Design the skirt that closes the tail of a floor scrubber under its steel deck. It hides a drain cock whose lever hangs 90 mm below the deck when open, and it meets feet and trolley wheels, but has no rated load.

Datum: machine centre line, rear axle line, floor. The deck's underside is at 258 mm. Its edge is 304 mm out at each side and 219 mm behind the axle, with corners of 187 mm radius running into a bow of 492 mm radius. The tyres are 250 mm across and 86 mm wide, centred 275 mm from the centre line, and must turn freely. The band stays on the deck for life. Wet floors; 800 a year.

A strip that follows the deck's edge does this with one laser cut and rolling. I use 3 mm S235, welded to the deck's underside 2 to 3 mm inside its edge, which leaves a ledge for the weld. It reaches from 258 down to 120 mm above the floor, so it covers the open lever with 48 mm to spare.

The tyres decide the ends. A square end would either hit the wheel at axle height or leave the corner open above it. I cut the ends on a slant: seen from the corner's centre, the band stops at 50° at its foot and runs on to 25° at the deck.

The slanted edge comes closest to the tread about 55 mm above the axle, with some 10 mm between them. Ends at 46° and 21° would close more of the corner, but leave only some 1 mm there. That is less than welded frames and solid tyres vary, so the band would rub on some machines. The gap still has to be checked on the first welded frame, and the edge trimmed if a tyre runs out.

The part in build123d (millimetres):

```python
"""Rear band. x runs from the machine's centre line to the driver's left, y from its nose to the tail, with the rear axle at y = 1325, and z up from the floor."""

import math
from build123d import *

DECK_TOP = 266
STERN_CORNER, STERN_BOW = 195, 500
DECK_T = 8
DECK_UNDER = DECK_TOP - DECK_T
BAND_FOOT, BAND_HALF, BAND_BACK, BAND_CORNER, BAND_CUT = 120, 299.5, 1539.5, 186, (25, 50)  # the ends' angles at deck and foot, some 10 clear of the tyres


def both_sides(half):
    """A symmetric outline, anticlockwise, from its corners on the plus side."""
    return [*half, *[(-u, v, r) for u, v, r in reversed(half) if u]]


def turns_of(corners, closed):
    """Each corner with the directions before and after it, and the angle between them."""
    points = [Vector(c[0], c[1]) for c in corners]
    for k, point in enumerate(points):
        before, after = point - points[k - 1], points[(k + 1) % len(points)] - point
        if not closed and k in (0, len(points) - 1):
            before = after = after if k == 0 else before
        before, after = before.normalized(), after.normalized()
        left = Vector(-before.Y - after.Y, before.X + after.X).normalized()
        yield point, before, after, left, math.atan2(before.cross(after).Z, before.dot(after)), corners[k][2] if len(corners[k]) > 2 else 0


def parallel(corners, inset, closed=True):
    """The outline that runs inset to the left of this one."""
    moved = []
    for point, _, _, left, turn, radius in turns_of(corners, closed):
        point += left * (inset / math.cos(turn / 2))
        moved.append((point.X, point.Y, max(radius - math.copysign(1, turn) * inset, 0) if radius and abs(turn) > 1e-6 else 0))
    return moved


def run(corners, inset=0.0, closed=True):
    """The lines and arcs of an outline."""
    bends, edges = [], []
    for point, before, after, left, turn, radius in turns_of(parallel(corners, inset, closed), closed):
        reach = radius * math.tan(abs(turn) / 2)
        bends.append((point - before * reach, point + left * math.copysign(radius / math.cos(turn / 2) - radius, turn), point + after * reach, radius))
    for k, (start, middle, end, radius) in enumerate(bends):
        if radius:
            edges.append(Edge.make_three_point_arc(start, middle, end))
        following = bends[(k + 1) % len(bends)][0]
        if (closed or k < len(bends) - 1) and (following - end).length > 1e-4:
            edges.append(Edge.make_line(end, following))
    return edges


def outline(corners, inset=0.0):
    return Face(Wire(run(corners, inset)))


def stern(half, back, corner=STERN_CORNER, bow=STERN_BOW):
    """The two corners that give a round tail: a corner radius that runs into a wide bow."""
    angle = math.asin((half - corner) / (bow - corner))
    apex = back + bow / math.cos(angle) - bow
    return [(half, apex - half * math.tan(angle), corner), (0, apex, bow)]


def prism(corners, low, high, inset=0.0, at=Plane.XY):
    return at * Solid.extrude(Pos(0, 0, low + inset) * outline(corners, inset), (0, 0, high - low - 2 * inset))


def polar(radius, angle, centre=(0, 0)):
    return centre[0] + radius * math.cos(math.radians(angle)), centre[1] + radius * math.sin(math.radians(angle))


def strip(middle, t, low, high, at=Plane.XY):
    """Sheet of thickness t, bent along its middle line."""
    add(prism([*parallel(middle, -t / 2, False), *parallel(middle, t / 2, False)[::-1]], low, high, at=at))


SIDE = Plane.YZ  # u = y, v = z, height toward the left
(_, BAND_BEND, _), (_, BAND_APEX, _) = stern(BAND_HALF, BAND_BACK, BAND_CORNER)
BAND_CENTRE = (BAND_HALF - BAND_CORNER, BAND_BACK - STERN_BOW + math.sqrt((STERN_BOW - BAND_CORNER) ** 2 - (BAND_HALF - BAND_CORNER) ** 2))
BAND_TAIL = polar(-10, 90 + BAND_CUT[0] - 1, polar(BAND_CORNER, BAND_CUT[0] - 1, BAND_CENTRE))
BAND_TURN = 90 - math.degrees(math.atan2(BAND_APEX - BAND_BEND, BAND_HALF)) - BAND_CUT[0] + 1
BAND_KNEE = polar(BAND_CORNER / math.cos(math.radians(BAND_TURN / 2)), BAND_CUT[0] - 1 + BAND_TURN / 2, BAND_CENTRE)
BAND_LINE = both_sides([(*BAND_TAIL, 0), (*BAND_KNEE, BAND_CORNER), (0, BAND_APEX, STERN_BOW - 15)])

with BuildPart() as band:
    strip(BAND_LINE, 3, BAND_FOOT, DECK_UNDER)
    sector = outline([polar(100, -20), polar(260, -20), polar(260, BAND_CUT[1]), polar(100, BAND_CUT[1])])
    wheel_room = Pos(*BAND_CENTRE, BAND_FOOT - 1) * Solid.extrude_linear_with_rotation(sector, (0, 0, 0), (0, 0, DECK_UNDER - BAND_FOOT + 2), BAND_CUT[0] - BAND_CUT[1])
    add([wheel_room, wheel_room.mirror(SIDE)], mode=Mode.SUBTRACT)

result = band.part
```
